Players from ten years old to adults slide and spin a foosball rod by this grip, pulling with up to 150 N and leaning across it with 80 N. The rod is a chromed 12 mm steel tube that enters by 70 mm; taking the grip's mouth as datum, the tube has an M3 tapped hole right through it at 43 mm for a 16 mm long screw with a 5.6 mm head, 2.4 mm high, which must not be felt by the hand. A separate disc, 21.5 mm across and 2.5 mm thick, will be welded in to close the outer end, neighbouring rods are 124 mm apart, and 160,000 grips are needed a year.

Spinning the rod needs a shape that doesn't slip in the fingers, so the grip has eight facets. It is 102 mm long and 27 mm across flats, with a 19 mm waist for the thumb and finger and a 25 mm guard at the mouth.

It is injection-moulded in polypropylene. A solid grip would sink and cool slowly, so it is hollowed from the outer end to walls of about 2.6 to 4 mm at the flats and up to 5.1 mm at the corners. Four ribs inside centre the tube and cross over its end at 70 mm as a stop. The bore narrows from 12.2 to 12.1 mm along its seat, after a funnel that leads the tube in.

A pad on one rib seats the screw 10.5 mm from the axis, with the head sunk below the surface. The screw bears on 4.4 mm of plastic: 150 / (4.4 × 3) = 11 MPa, well below yield. A step at the outer end takes the disc, 1 mm below the edge.

The model, in FreeCAD:

```python
"""Handle. Eight facets that follow one waisted outline."""

import math

import FreeCAD as App
import Part
from FreeCAD import Vector

ROD_D = 12
SLIP_BORE = ROD_D + 0.2  # the handle slips on and is screwed
HANDLE_L, HANDLE_AF, GUARD_AF, WAIST_AF = 102, 27, 25, 19
GUARD_L, WAIST_AT, GRIP_AT, BUTT_D, BUTT_SUNK = 6, 19, 41, 21.5, 1
HANDLE_SEAT, HOLLOW_AT, HOLLOW_D, HANDLE_RIB = 70, 30, 19, 2
BUTT_T = 2.5
BUTT_AT = HANDLE_L - BUTT_SUNK - BUTT_T
PIN_AT, PIN_SEAT, PIN_PAD = 43, 10.5, 7  # a sunk M3 screw, tapped through the rod, holds the handle from its +X side
HEAD_RECESS = 6
SCREW_HOLE = 3.2
DRAFT = math.tan(math.radians(0.6))

ORIGIN, X_AXIS, Z_AXIS = Vector(0, 0, 0), Vector(1, 0, 0), Vector(0, 0, 1)


def polygon_face(points):
    return Part.Face(Part.makePolygon(points + [points[0]]))


def turned(outline):
    """Revolve an outline of (radius, height) about the handle's axis."""
    return polygon_face([Vector(r, 0, z) for r, z in outline]).revolve(ORIGIN, Z_AXIS, 360)


def drafted_bar(start, width, height):
    """A bar along X on the hollow's floor, its sides drafted."""
    low, high = width / 2, width / 2 - height * DRAFT
    top = HOLLOW_AT + height
    end = polygon_face([
        Vector(start, -low, HOLLOW_AT),
        Vector(start, low, HOLLOW_AT),
        Vector(start, high, top),
        Vector(start, -high, top),
    ])
    return end.extrude(Vector(HANDLE_AF / 2 - start, 0, 0))


def handle_bore():
    """A funnel leads the rod in. Only the neck and the ribs' edges touch it, so the seat is nearly parallel."""
    r = SLIP_BORE / 2
    return turned([(0, 0), (r + 2.5, 0), (r + 0.1, WAIST_AT / 2), (r, HOLLOW_AT), (r - 0.05, HANDLE_SEAT), (0, HANDLE_SEAT)])


def handle_hollow():
    """Cored from the butt. Four ribs centre the rod and cross over its end as a stop; a pad on one of them seats the screw."""
    r = HOLLOW_D / 2
    hollow = turned([
        (0, HOLLOW_AT), (SLIP_BORE / 2 + 1.3, HOLLOW_AT), (r, GRIP_AT), (r + 0.6, BUTT_AT),
        (BUTT_D / 2, BUTT_AT), (BUTT_D / 2, HANDLE_L), (0, HANDLE_L),
    ])
    a, b = HANDLE_AF / 2, (HANDLE_RIB + 0.4) / 2
    rib = drafted_bar(-a, 2 * b, HANDLE_SEAT - HOLLOW_AT + 2 * HANDLE_RIB)

    # the inner corners of the stop are rounded, wider towards the butt
    bottom, top = HANDLE_SEAT - HANDLE_RIB, HANDLE_SEAT + 2 * HANDLE_RIB
    stop = Part.makeBox(2 * b, 2 * b, top - bottom, Vector(-b, -b, bottom))
    for x, y in ((b, b), (-b, b), (-b, -b), (b, -b)):
        stop = stop.cut(Part.makeCone(
            (bottom - HOLLOW_AT) * DRAFT, (top - HOLLOW_AT) * DRAFT, top - bottom, Vector(x, y, bottom)
        ))
    ribs = rib.fuse(rib.rotated(ORIGIN, Z_AXIS, 90)).fuse(stop).removeSplitter()

    pad = drafted_bar(0, PIN_PAD, PIN_AT - HOLLOW_AT + PIN_PAD / 2 + 1)
    return hollow.cut(ribs).cut(pad)


guard, waist, grip = GUARD_AF / 2, WAIST_AF / 2, HANDLE_AF / 2


def at(x, z):
    """A point of the slab's outline."""
    return Vector(x, -HANDLE_AF, z)


outline = Part.Wire([
    Part.makePolygon([at(-guard, GUARD_L), at(-guard, 1.5), at(-(guard - 1.5), 0), at(guard - 1.5, 0), at(guard, 1.5), at(guard, GUARD_L)]),
    Part.Arc(at(guard, GUARD_L), at(waist, WAIST_AT), at(grip, GRIP_AT)).toShape(),
    Part.makePolygon([
        at(grip, GRIP_AT),
        at(grip, HANDLE_L - 2.5),
        at(grip - 1.8, HANDLE_L),
        at(-(grip - 1.8), HANDLE_L),
        at(-grip, HANDLE_L - 2.5),
        at(-grip, GRIP_AT),
    ]),
    Part.Arc(at(-grip, GRIP_AT), at(-waist, WAIST_AT), at(-guard, GUARD_L)).toShape(),
])
slab = Part.Face(outline).extrude(Vector(0, 2 * HANDLE_AF, 0))
handle = slab.rotated(ORIGIN, Z_AXIS, 22.5)
for angle in (67.5, 112.5, 157.5):
    handle = handle.common(slab.rotated(ORIGIN, Z_AXIS, angle))
handle = handle.removeSplitter().cut(handle_bore()).cut(handle_hollow())

screw_end = PIN_SEAT + HANDLE_AF / 4
screw = polygon_face([
    Vector(0, 0, PIN_AT),
    Vector(0, SCREW_HOLE / 2, PIN_AT),
    Vector(PIN_SEAT, SCREW_HOLE / 2, PIN_AT),
    Vector(PIN_SEAT, HEAD_RECESS / 2, PIN_AT),
    Vector(screw_end, HEAD_RECESS / 2 + 0.2, PIN_AT),
    Vector(screw_end, 0, PIN_AT),
]).revolve(Vector(0, 0, PIN_AT), X_AXIS, 360)

result = handle.cut(screw).removeSplitter()
Part.show(result)
```
